Holds one arm of a quadcopter between two body plates, each 2.5 mm thick, 28 mm apart. The arm is a 16 mm tube with a 14 mm bore, midway between the plates; measured from an upright 3.05 mm hole through it, its inner end is 13 mm inboard, the motor is 230 mm outboard and lifts with 37 N, and a propeller can twist the tube with 1 N m. Around the same centre each plate has M3 clearance holes on 21 × 16 mm (21 along the arm), the lower plate has two 3.1 mm holes 19 mm apart along the arm and a 4 mm one in the middle, and the upper has a 9 mm access hole. The arm must come out with the plates on, and motor leads leave by the tube's inner end. It flies outdoors in damp and dust; 8,000 a year.

The 8.5 N m from the motor has to reach both plates, so the clamp is one block that fills the gap, 30 × 28 × 28 mm. PA6-GF30 is light, and 8,000 a year pays for a mould. It parts at the tube's axis, and a slide forms the 16.1 mm seat and a 14 mm way out for the leads.

An upright screw pins the tube, and must also squeeze it against twist. So the crown of the seat is cut free as a jaw with a neck at its inner end, and the screw draws the jaw down. The nut's pocket underneath is 5.42 mm across flats, 0.08 mm under a full-size nut, which it grips. A nut may measure as little as 5.32 mm and then sits 0.1 mm loose; it still can't turn, and the lower plate, 0.2 mm below it, keeps it in.

The plate screws stand 8 mm from the axis, where they would hit the tube if they ran through. Each side therefore has four holes for brass inserts 6 mm long. Two 3 mm pegs aim the arm within 0.3°. Pockets from both faces keep the walls even.

CAD program (build123d, mm):

```python
"""Root clamp. About the tube's axis at the lock screw; +x points to the motor."""

import math
from build123d import *

GAP = 28
LEAD_IN = 0.4
M3 = 3
NUT_AF = 5.5
NUT_POCKET_AF = NUT_AF - 0.08  # grips a full-size nut; a small one can't turn either, and the lower plate keeps it in
INSERT_D, INSERT_L = 4, 6  # heat-set brass inserts
INSERT_GRIP = 0.04  # their knurl is 4.6 across and melts its way in; at the insert's foot the hole's radius is this much under INSERT_D / 2
TUBE_D = 16  # precision tube, h9
TUBE_WALL = 1
SEAT_D = TUBE_D + 0.1  # as moulded; the lock screw takes up the play
WIRE_WAY_D = TUBE_D - 2 * TUBE_WALL  # the shoulders cover the tube's cut ends
SLIT_W = 1
OVERRUN = 1  # how far a socket's steel reaches past the moulding
DRAFT, LEAST_DRAFT = 1, 0.6
CROSS_HOLE_D = M3 + 0.05  # in tube and clamp: until the screw is tight, the tube rolls just enough to level the motor
END_PLAY = 0.15  # a tube is pushed home, and the screw's point draws it back by this
CLAMP_L, CLAMP_W, CLAMP_CHAMFER, CLAMP_CORNER = 30, 28, 3.2, 2
CLAMP_SCREWS = (21, 16)
CLAMP_SLIT_L, CLAMP_MOUTH = 13, 0.8
CLAMP_SEAT_L = 28
CLAMP_WALL = 2.2
CLAMP_BOSS_R = 3.6
CLAMP_WEB = 3.6
CLAMP_CORE_D = 3.7  # the inserts' holes run on through the block
FOOT_H, FOOT_DRAFT, FOOT_FLARE = 3, 3, 6
POCKET_CORNER = 1
LOCK_HEAD_Z, LOCK_NUT_Z, LOCK_BOSS_Z = 10.6, -9.8, -13
LOCK_PAD_D, LOCK_BOSS_D = 7.5, 9.6
PEG_PITCH = 19
PEG_D = 3
PEG_H = 2.2
JAW = [(5.4, 4.9, 2), (-4.5, 4.9, 3), (-8, 3, 3), (-CLAMP_L / 2, 3, 0)]
JAW_GAP, JAW_CUT_Z = 1.2, 4.5


def outline(corners):
    """A face through corners (x, y, radius), each rounded by its radius."""
    with BuildSketch() as sketch:
        Polygon(*[c[:2] for c in corners], align=None)
        for x, y, radius in corners:
            if radius:
                fillet(sketch.vertices().sort_by_distance((x, y, 0))[0], radius)
    face = sketch.sketch.face()
    return face if face.normal_at().Z > 0 else -face


def both_sides(half):
    """The corners of a half outline, and their mirror images in the y axis."""
    return half + [(-x, y, r) for x, y, r in reversed(half) if x]


def above_and_below(half):
    """The same, mirrored in the x axis."""
    return [(x, -y, r) for x, y, r in reversed(half) if y] + half


CLAMP_HOLES = [(sx * CLAMP_SCREWS[0] / 2, sy * CLAMP_SCREWS[1] / 2) for sx in (1, -1) for sy in (1, -1)]


def hexagon_pocket(depth):
    """The room for a nut, from its seat at z = 0 down to a lead-in at that depth."""
    with BuildPart() as pocket:
        with BuildSketch(Plane.XY.reverse()):
            RegularPolygon(NUT_POCKET_AF / 2, 6, major_radius=False)
        extrude(amount=depth - LEAD_IN, taper=-LEAST_DRAFT)
        extrude(pocket.faces().sort_by(Axis.Z)[0], LEAD_IN, taper=-30)
    return pocket.part


def slit(mouth, root, width):
    """The room of a slit across a seat, from its mouth to a round root."""
    way = math.copysign(1, mouth - root)
    end, centre = mouth + way * OVERRUN, root + way * SLIT_W / 2
    with BuildPart() as blade:
        with BuildSketch(Plane.XZ):
            with BuildLine():
                Polyline((centre, SLIT_W / 2), (end, SLIT_W / 2), (end, -SLIT_W / 2), (centre, -SLIT_W / 2))
                ThreePointArc((centre, -SLIT_W / 2), (root, 0), (centre, SLIT_W / 2))
            make_face()
        extrude(amount=width / 2 + OVERRUN, both=True)
    return blade.part


def insert_hole():
    """A tapered hole from the root clamp's top down to its middle, with a lead-in and a step for the insert."""
    top, step, slope = GAP / 2, GAP / 2 - INSERT_L, math.tan(math.radians(LEAST_DRAFT))
    bottom = INSERT_D / 2 - INSERT_GRIP
    mouth = bottom + (INSERT_L - LEAD_IN) * slope
    with BuildPart() as hole:
        with BuildSketch(Plane.XZ):
            Polygon((0, 0), (CLAMP_CORE_D / 2 - step * slope, 0), (CLAMP_CORE_D / 2, step), (bottom, step),
                    (mouth, top - LEAD_IN), (mouth + LEAD_IN, top), (0, top), align=None)
        revolve(axis=Axis.Z)
    return hole.part


def clamp_peg():
    """From the tube's axis down into the bottom plate, where it has its size."""
    slope, tip = math.tan(math.radians(LEAST_DRAFT)), -GAP / 2 - PEG_H
    with BuildPart() as peg:
        with BuildSketch(Plane.XZ):
            Polygon((0, 0), (0, tip), (PEG_D / 2 - PEG_H * slope, tip), (PEG_D / 2 + GAP / 2 * slope, 0), align=None)
        revolve(axis=Axis.Z)
        chamfer(peg.faces().sort_by(Axis.Z)[0].edges(), LEAD_IN)
    return peg.part


def clamp_socket():
    """The room in the root clamp for the tube, with its slit and the way out for the motor wires."""
    mouth, seat = CLAMP_L / 2, SEAT_D / 2
    end, shoulder, blade = mouth + OVERRUN, mouth - CLAMP_SEAT_L - END_PLAY, slit(mouth, mouth - CLAMP_SLIT_L, CLAMP_W)
    with BuildPart() as socket:
        with BuildSketch():
            Polygon((-end, 0), (end, 0), (end, seat + OVERRUN + CLAMP_MOUTH), (mouth - CLAMP_MOUTH, seat),
                    (shoulder, seat), (shoulder, WIRE_WAY_D / 2), (-end, WIRE_WAY_D / 2), align=None)
        revolve(axis=Axis.X)
        add(blade)
    return socket.part


def seat_wall():
    """The outside of the wall round the clamp's seat, less the cut that frees the jaw."""
    (tip, half, corner), root = JAW[0], JAW[-1][0]
    jaw = outline(above_and_below(JAW))
    window = outline(above_and_below([(tip + JAW_GAP, half + JAW_GAP, corner + JAW_GAP), (root, half + JAW_GAP, 0)]))
    with BuildPart() as cut:
        extrude(Pos(0, 0, JAW_CUT_Z) * window, GAP / 2 - JAW_CUT_Z, taper=-DRAFT)
        extrude(Pos(0, 0, JAW_CUT_Z) * jaw, GAP / 2 - JAW_CUT_Z, taper=DRAFT, mode=Mode.SUBTRACT)
    with BuildPart() as wall:
        Cylinder(SEAT_D / 2 + CLAMP_WALL, CLAMP_L - CLAMP_WALL, rotation=(0, 90, 0))
        add(cut.part, mode=Mode.SUBTRACT)
    return wall.part


quarter = [(CLAMP_L / 2, CLAMP_W / 2 - CLAMP_CHAMFER, CLAMP_CORNER), (CLAMP_L / 2 - CLAMP_CHAMFER, CLAMP_W / 2, CLAMP_CORNER)]
plan = outline(both_sides(above_and_below(quarter)))
x_in, y_in = CLAMP_L / 2 - CLAMP_WALL, CLAMP_W / 2 - CLAMP_WALL
x_boss, y_boss = (span / 2 - CLAMP_BOSS_R for span in CLAMP_SCREWS)
quarter = [(x_in, y_boss, POCKET_CORNER), (x_boss, y_boss, CLAMP_BOSS_R), (x_boss, y_in, POCKET_CORNER)]
pocket = outline(both_sides(above_and_below(quarter)))
quarter = [(CLAMP_L, y_boss, 0), (x_boss, y_boss, CLAMP_BOSS_R), (x_boss, y_in - CLAMP_WALL, CLAMP_WALL),
           (x_boss + FOOT_FLARE, y_in + FOOT_FLARE, 0)]
relief = outline(both_sides(above_and_below(quarter)))
socket, wall, nut_pocket, pin = clamp_socket(), seat_wall(), hexagon_pocket(LOCK_NUT_Z - LOCK_BOSS_Z), insert_hole()
peg, underside = clamp_peg(), Plane.XY.offset(-GAP / 2)
with BuildPart() as coring:  # pockets under both plates keep the walls even
    extrude(Pos(0, 0, GAP / 2) * pocket, (GAP - CLAMP_WEB) / 2, dir=(0, 0, -1), taper=DRAFT)
    mirror(about=Plane.XY)
    add(wall, mode=Mode.SUBTRACT)
with BuildPart() as clamp:
    extrude(plan, GAP / 2, taper=LEAST_DRAFT)
    with Locations(*CLAMP_HOLES):
        add(pin, mode=Mode.SUBTRACT)
    mirror(about=Plane.XY)
    add(coring.part, mode=Mode.SUBTRACT)
    with BuildSketch(underside):
        add(relief)
    extrude(amount=FOOT_H, taper=FOOT_DRAFT, mode=Mode.SUBTRACT)
    for diameter, height, side in ((LOCK_PAD_D, LOCK_HEAD_Z, Plane.XY), (LOCK_BOSS_D, -LOCK_BOSS_Z, Plane.XY.reverse())):
        with BuildSketch(side):
            Circle(diameter / 2 + height * math.tan(math.radians(DRAFT)))
        extrude(amount=height, taper=DRAFT)
    with GridLocations(PEG_PITCH, 0, 2, 1):
        add(peg)
    add(socket, mode=Mode.SUBTRACT)
    Hole(CROSS_HOLE_D / 2)
    add(Pos(0, 0, LOCK_NUT_Z) * nut_pocket, mode=Mode.SUBTRACT)

result = clamp.part
```
